For a plotter that also draws, 200 holders a year are needed for a metal ballpoint refill, 4 mm in diameter and 130 mm long. The holder is lowered by hand into a 12 mm eye, 14 mm deep, and must always come to rest at the same height on the eye's top face. From that face, the refill's point is 40 mm below. A separate nose piece, bored M8 × 0.75, screws on from below, stops against the holder 14 mm under the face, and seats the refill's shoulder. The refill goes in from above and must not rise when the pen is pressed down with 2 N. A thumb screw bears on the holder 7 mm below the face.

The holder is a stepped sleeve, turned from aluminium and bored 4.1 mm right through, so a refill drops in from above. An 11.95 mm shank fits the eye, and a 15 mm collar, 3 mm thick, sets the height.

The shank stops level with the eye's underside, where a square shoulder meets the nose. Below it are a 1.5 mm relief, so that the nose seats fully, and 6.5 mm of M8 × 0.75 thread. The fine pitch leaves about 1.5 mm of wall around the bore.

The nose stops the refill from falling; an M3 set screw stops it from rising. Its thread is 26 mm above the eye, where a key reaches it with the pen in place. The holder ends 36 mm above the eye, so 54 mm of refill stands out at the top to pull it by.

CAD program (build123d, mm):

```python
"""Pen holder, upright about the z axis; the eye's top face, on which its collar rests, lies at z = 46."""

from build123d import *

LEAD_IN = 0.5
TOOL_D = 12
ARM_Z = (32, 46)
HOLDER_D = TOOL_D - 0.05
COLLAR = (15, 3)
PEN_Z = (24, 82)
NOSE_THREAD = (8, 0.75)
RELIEF = (6.8, 1.5)
REFILL_D = 4
REFILL_SCREW_Z = 72
PEN_NOSE = (13, 32)
UP = (0, 0, 1)
BACK = (0, 1, 0)
ON_BASE = (Align.CENTER, Align.CENTER, Align.MIN)


def facing(point, way, x=None):
    """A place at a point, with its z axis along way."""
    return Location(Plane(origin=point, x_dir=x, z_dir=way))


def studs(points, way, d, length, mode=Mode.ADD):
    with Locations(*[facing(p, way) for p in points]):
        Cylinder(d / 2, length, align=ON_BASE, mode=mode)


def drill(points, way, d, depth):
    studs(points, way, d, depth, Mode.SUBTRACT)


def turned(points):
    """A solid of revolution about z, from (radius, z) corners."""
    with BuildPart() as piece:
        with BuildSketch(Plane.XZ):
            Polygon(*points, align=None)
        revolve(axis=Axis.Z)
    return piece.part


def holder_top(top):
    """A holder's outline from its collar, which rests on the eye, up to its top."""
    r, (d, t), z = HOLDER_D / 2, COLLAR, ARM_Z[1]
    return [(r, z), (d / 2, z), (d / 2, z + t), (r, z + t), (r, top - 1), (r - 1, top)]


def pen_outline():
    r, thread, low, shoulder = HOLDER_D / 2, NOSE_THREAD[0] / 2, PEN_Z[0], PEN_NOSE[1]
    neck = shoulder - RELIEF[1]
    return [(thread - LEAD_IN, low), (thread, low + LEAD_IN), (thread, neck), (RELIEF[0] / 2, neck), (RELIEF[0] / 2, shoulder), (r, shoulder), *holder_top(PEN_Z[1])]


with BuildPart() as holder:
    add(turned([(0, PEN_Z[0]), *pen_outline(), (0, PEN_Z[1])]))
    drill([(0, 0, PEN_Z[0])], UP, REFILL_D + 0.1, PEN_Z[1] - PEN_Z[0])
    drill([(0, -HOLDER_D / 2, REFILL_SCREW_Z)], BACK, 3, HOLDER_D / 2)

result = holder.part
```
